- Retains arms and a rod on the shaft ends of a robot's lift. One design must serve all six places; 9,000 a year.
- Every shaft end has an M8 thread on its axis, at least 18 mm deep. The screw pulls with about 10 kN.
- Four places: a crank hub, 50 mm across, with a splined bore up to 29.2 mm. At two of them the shaft ends 0.5 mm below the hub's face, and the washer clamps the hub. At the other two the shaft stands 0.5 mm proud, and the washer seats on its end, which is 24.5 mm across at the roots of the spline.
- One place: a drive crank with a splined bore up to 35.2 mm, at the bottom of a recess 41 mm across and 3 mm deep. A rod swings past 7 mm above the crank's face, so nothing may come near it.
- One place: the end of a 20 mm pin, where it keeps on a rod with a 23 mm bore.

The drive crank sets the diameter. The washer must reach past a 35.2 mm bore and still drop into a 41 mm recess, so it is 40 mm across. The remaining ring has about 280 mm², and 10 kN presses on it with 35 MPa, which is mild for steel. The two clamped crank hubs have more room to bear, and so have the two proud shaft ends, with at least 400 mm², or at most 25 MPa; the end of the 20 mm pin has about 220 mm², or 46 MPa.

The passing rod asks for a flush screw, so the hole is countersunk for M8. At 6 mm thick, the washer keeps 1.5 mm of straight hole under the 4.5 mm countersink. In the recess it stands 3 mm above the crank, 4 mm clear of the rod.

It is a plain round part needed by the thousand, so I turn it from free-cutting bar and part it off. A 1 mm chamfer takes the sharp outer edge away.

The model, in CadQuery:

```python
"""End washer."""

import cadquery as cq

WASHER = (40, 6)
CLEAR = {3: 3.4, 4: 4.5, 5: 5.5, 6: 6.6, 8: 9, 10: 11}

result = (
    cq.Workplane("XY")
    .circle(WASHER[0] / 2)
    .extrude(WASHER[1])
    .faces(">Z")
    .edges()
    .chamfer(1)
    .faces(">Z")
    .workplane()
    .cskHole(CLEAR[8], 2 * 1.12 * 8, 90)
)
```
